- Housing of a flood lamp that hangs under a sewer camera's head and lights the pipe ahead.
- Datums: the head's axis, and the rear joint where a back plate closes the lamp.
- The head, 108 mm in diameter, turns directly above and must not touch.
- Three groups of LEDs on one curved board, 27 mm wide: 80 mm from the axis, straight below it and 33° to either side. The board lies flat, 35 mm ahead of the joint, on two M3 screws, and gives up its heat there.
- Three windows, 28 x 3 mm glass, each on a 25 x 1.5 mm O-ring. A front frame holds them by six M3 screws.
- Back plate: four M3 screws, 64 mm either side at 42 mm below the axis, and 22 mm either side at 111 mm below; a 1.5 mm cord seals it.
- About 8 W of power; 1 bar test inside; sewage outside.
- 60 a year.

Heat and sealing decide this piece. The LEDs' 8 W must reach the outside through the wall they lie on, so the housing is aluminium. It is milled from plate, since a die does not pay at this number.

The body is 45 mm deep. One curved room, 35 mm deep, is cut from behind and leaves a 10 mm front wall as the board's seat. Three 22 mm holes pass the light. Each widens to 28.3 mm, 4.2 mm deep, for the glass and its O-ring. At 1 bar a window pushes with about 55 N.

The top is hollowed to a 58 mm radius, 4 mm clear of the turning head. From there the outline runs 148 mm wide and narrows toward the bottom.

Four slits, 2.5 mm wide and 4 mm deep, leave five fins round the outside and add about 70% to the surface of the sides. The outer walls are 9.5 to 16 mm thick, so at least 5.5 mm remain under the slits. The cord's groove lies in the rear face, close round the room and inside the back plate's screws.

CAD program (FreeCAD, mm):

```python
"""Lamp body. x runs aft, from a zero 74 mm behind the rear joint; y and z start at the head's axis, with z up."""

import FreeCAD as App
import Part
from FreeCAD import Vector
from math import cos, radians, sin, sqrt, tan

UP = Vector(0, 0, 1)
FORE = Vector(-1, 0, 0)
AFT = Vector(1, 0, 0)
SIDES = (-1, 1)  # left, right
PITCH = {2: 0.4, 2.5: 0.45, 3: 0.5, 4: 0.7, 5: 0.8, 6: 1, 8: 1.25, 10: 1, 12: 1.5, 22: 1, 24: 1.5, 30: 1.5, 52: 1}
GROOVE = {1.5: (2, 1.2), 2: (2.6, 1.55)}  # width and depth for each cord
SEAL_LAND = 2.3  # from a room's wall to the middle of its cord
LAMP_X = (-119, -74)
LAMP_HOLLOW = 58
LAMP_OUTLINE = [(66, -20), (74, -32), (74, -68), (32, -117)]
FINS_X, FIN_GROOVE, FIN_DEPTH = (-109, -101, -93, -85), 2.5, 4
LAMP_ARC = 80
LAMP_SPREAD = 33
LAMP_ROOM = 28
LAMP_FLOOR = -109
LAMP_GLASS = (28, 3)
LAMP_SCREWS = [(s * y, z) for s in SIDES for y, z in ((64, -42), (22, -111))]
LAMP_WALLS = [(58, -48), (58, -72), (30, -104.5)]


def polar(radius, angle):
    return radius * cos(radians(angle)), radius * sin(radians(angle))


def on_x(x, spots):
    return [Vector(x, y, z) for y, z in spots]


def holes(shape, points, way, d, depth, point=False):
    """Holes in a face that looks along way; with point, a blind one ends in the drill's point."""
    inward = way * -1
    for p in points:
        shape = shape.cut(Part.makeCylinder(d / 2, depth, p, inward))
        if point:
            shape = shape.cut(Part.makeCone(d / 2, 0, d / 2 / tan(radians(59)), p + inward * depth, inward))
    return shape


def tapped(shape, points, way, size, depth, point=True):
    """Blind threads, drilled two pitches deeper."""
    shape = holes(shape, points, way, size, depth)
    return holes(shape, points, way, size - PITCH[size], depth + 2 * PITCH[size], point)


LAMP_WINDOWS = [polar(LAMP_ARC, 270 + k * LAMP_SPREAD) for k in (-1, 0, 1)]
LAMP_BOARD_SCREWS = [polar(LAMP_ARC, 270 + s * LAMP_SPREAD / 2) for s in SIDES]
LAMP_BEZEL_SCREWS = [polar(LAMP_ARC + off, 270 + s * pitches * LAMP_SPREAD) for s in SIDES for off, pitches in ((-15, 0.5), (13, 0.5), (0, 1.5))]


def bend(centre, start, end, radius):
    """Three points of an arc that turns from one direction to another."""
    middle = (start + end).normalize()
    return centre + start * radius, centre + middle * radius, centre + end * radius


def corners(half, radii, wider=0):
    """The rounded corners of a symmetrical outline, clockwise from the top right."""
    points = on_x(0, half + [(-y, z) for y, z in half[::-1]])
    radii = radii + radii[::-1]
    normals = [AFT.cross(q - p).normalize() for p, q in zip(points, points[1:] + points[:1])]
    arcs = []
    for i, (p, r) in enumerate(zip(points, radii)):
        n1, n2 = normals[i - 1], normals[i]
        centre = p - (n1 + n2) * (r / (1 + n1.dot(n2)))
        arcs.append(bend(centre, n1, n2, r + wider))
    return arcs


def face_of(arcs, x):
    """A face at x, bounded by the arcs and the straight lines between them."""
    edges = []
    for i, arc in enumerate(arcs):
        last = arcs[i - 1][2]
        if (arc[0] - last).Length > 1e-6:
            edges.append(Part.LineSegment(last, arc[0]).toShape())
        edges.append(Part.Arc(*arc).toShape())
    return Part.Face(Part.Wire(edges)).translated(AFT * x)


def lamp_section(x, inset=0):
    return face_of(corners(LAMP_OUTLINE, [6, 20, 20, 20], -inset), x)


def lamp_room(x, wider=0):
    """The room behind the three windows, or a line round it."""
    r = 7.5
    inner = LAMP_ARC - LAMP_ROOM / 2
    z = LAMP_WALLS[0][1] - r
    y = sqrt((inner + r) ** 2 - z ** 2)
    left, right = Vector(0, -y, z), Vector(0, y, z)
    left_lip = bend(left, UP, (left * -1).normalize(), r + wider)
    right_lip = bend(right, (right * -1).normalize(), UP, r + wider)
    roof = (left_lip[2], Vector(0, 0, wider - inner), right_lip[0])
    return face_of(corners(LAMP_WALLS, [r, r, r], wider) + [left_lip, roof, right_lip], x)


(front, rear), (wide, deep) = LAMP_X, GROOVE[1.5]
body = lamp_section(front).extrude(AFT * (rear - front))
body = body.cut(Part.makeCylinder(LAMP_HOLLOW, rear - front, Vector(front, 0, 0), AFT))
for x in FINS_X:
    start = x - FIN_GROOVE / 2
    groove = Part.makeBox(FIN_GROOVE, 160, 120, Vector(start, -80, -130))
    body = body.cut(groove.cut(lamp_section(start, FIN_DEPTH).extrude(AFT * FIN_GROOVE)))
body = body.cut(lamp_room(rear).extrude(FORE * (rear - LAMP_FLOOR)))
seal = lamp_room(rear, SEAL_LAND + wide / 2).extrude(FORE * deep)
seal = seal.cut(lamp_room(rear, SEAL_LAND - wide / 2).extrude(FORE * deep))
body = body.cut(seal)
body = holes(body, on_x(front, LAMP_WINDOWS), FORE, 22, LAMP_FLOOR - front)
body = holes(body, on_x(front, LAMP_WINDOWS), FORE, LAMP_GLASS[0] + 0.3, LAMP_GLASS[1] + GROOVE[1.5][1])
body = tapped(body, on_x(front, LAMP_BEZEL_SCREWS), FORE, 3, 5.8)
body = tapped(body, on_x(rear, LAMP_SCREWS), AFT, 3, 6.8)
body = tapped(body, on_x(LAMP_FLOOR, LAMP_BOARD_SCREWS), AFT, 3, 5.2)

result = body.removeSplitter()
Part.show(result)
```
